- Carries the magnets of an outrunner rotor and closes their magnetic circuit.
- Heights in mm above the motor's mounting face.
- Magnets: 14, N52H grade, 15 high, 5.7 wide and 1.2 thick with their glue. They stand from 8.5 to 23.5 round a 31 stator, with a 0.25 air gap.
- An aluminium bell closes the top at 25.5; its 33.86 spigot enters the bore and its rim is 37.1 across.
- Balancing putty, 1.5 high, needs a place inside, below the magnets.
- Three 3 mm leads pass underneath.
- Up to 15,700 rpm; dry air, some damp in storage. 12,000 a year.

The ring must conduct flux, which rules out aluminium and most stainless steels. Mild steel does it cheaply. I turn it from tube, so little metal is wasted, and paint it against rust, with the upper 17 mm of the bore masked. The magnets and the bell are glued to bare steel there, and the spigot has only 0.02 mm of play a side, which a coat of paint would fill. Once the magnets are in, I brush the same glue thinly over the bare strips between them, against rust.

The bore follows from the stack: 31 + 2 × (0.25 + 1.2) = 33.9 mm. With the outside flush with the bell at 37.1 mm, the wall is 1.6 mm.

The ring is 19 mm long, 4 mm more than the magnets, so flux can spread. With about 1.17 T in the gap, half a magnet's flux gives 1.17 × 2.85 × 15 / (1.6 × 19) = 1.6 T, below saturation.

The lower 2 mm forms a skirt for the putty and ends 6.5 mm above the mounting face, clear of the leads. The upper end has 0.15 mm chamfers.

The part in OpenSCAD (millimetres):

```openscad
// Rotor flux ring; z = 0 is its lower end, 6.5 above the motor's mounting face.

$fn = 192;

MOTOR_D = 37.1;
STATOR_D = 31;
MAGNET_T = 1.2;
AIR_GAP = 0.25;
RING_BORE = STATOR_D + 2 * (AIR_GAP + MAGNET_T);
RING_H = 19;
RING_EDGE = 0.15;

module ring() {
    rotate_extrude()
        polygon([
            [RING_BORE / 2, 0],
            [MOTOR_D / 2, 0],
            [MOTOR_D / 2, RING_H - RING_EDGE],
            [MOTOR_D / 2 - RING_EDGE, RING_H],
            [RING_BORE / 2 + RING_EDGE, RING_H],
            [RING_BORE / 2, RING_H - RING_EDGE]
        ]);
}

ring();
```
